The back cover of a lever arch file carries the whole paper mechanism, and this panel gives it its strength. It is glued into a 0.3 mm card wrap, on a face 320 mm high and 280 mm from crease to fore edge. The crease bends to a 4 mm outside radius and needs 2 mm of free wrap beside it.

Four rivets with 4 mm shanks clamp the mechanism on. Measured from the crease and from mid-height, they are at 16.5 mm and ±46.5 mm, and at 43 mm and ±27 mm. With a full ream hanging in the upright file, the worst rivet pushes about 21 N in the plane of the panel.

Allow 130 g at most. Indoor use, 1,000,000 a year.

The rivets set the load and the wrap sets the outline. I use 1.7 mm lined greyboard, die cut with its holes in one stroke. The worst rivet bears on it at 21/(4 × 1.7) = 3.1 MPa, a modest pressure for dense board, to be confirmed on the bought grade. The mass is about 106 g at 0.7 g/cm³.

The panel is 278 × 320 mm, which leaves the 2 mm of free wrap at the crease. Corners have a 2 mm radius.

The four holes are 4.2 mm, so the rivets drop in with 0.2 mm of play. The nearest pair is centred 14.5 mm from the board's edge, leaving 12.4 mm of material for a rivet to tear through.

The part in CadQuery (millimetres):

```python
"""Back board. The origin is the middle of the face glued to the wrap, 141 mm from the crease; x runs toward the fore edge and y up."""

import cadquery as cq

HEIGHT = 320
CORE = 1.7
LEAF_LENGTH = 280
CORNER_R = 2
SETBACK = 2  # of each board from its crease
LEAF_W = LEAF_LENGTH - SETBACK
LEAF_S = SETBACK + LEAF_W / 2  # the middle of a cover's board
HINGE_S = 16.5  # from the crease
ENTRY = 0.2  # rivets enter their holes with this play
RIVET_HOLES = [(-46.5, 0), (46.5, 0), (-27, 26.5), (27, 26.5)]  # down from mid-height, and on from HINGE_S; here the setting tool clears the mechanism's moving parts
RIVET = (8, 4, 4, 1.2)
RIVET_HOLE = RIVET[1] + ENTRY
BACK_HOLES = [(HINGE_S + y - LEAF_S, -x) for x, y in RIVET_HOLES]

result = (
    cq.Workplane("XY")
    .rect(LEAF_W, HEIGHT)
    .extrude(CORE)
    .edges("|Z")
    .fillet(CORNER_R)
    .cut(cq.Workplane("XY").pushPoints(BACK_HOLES).circle(RIVET_HOLE / 2).extrude(CORE))
)
```
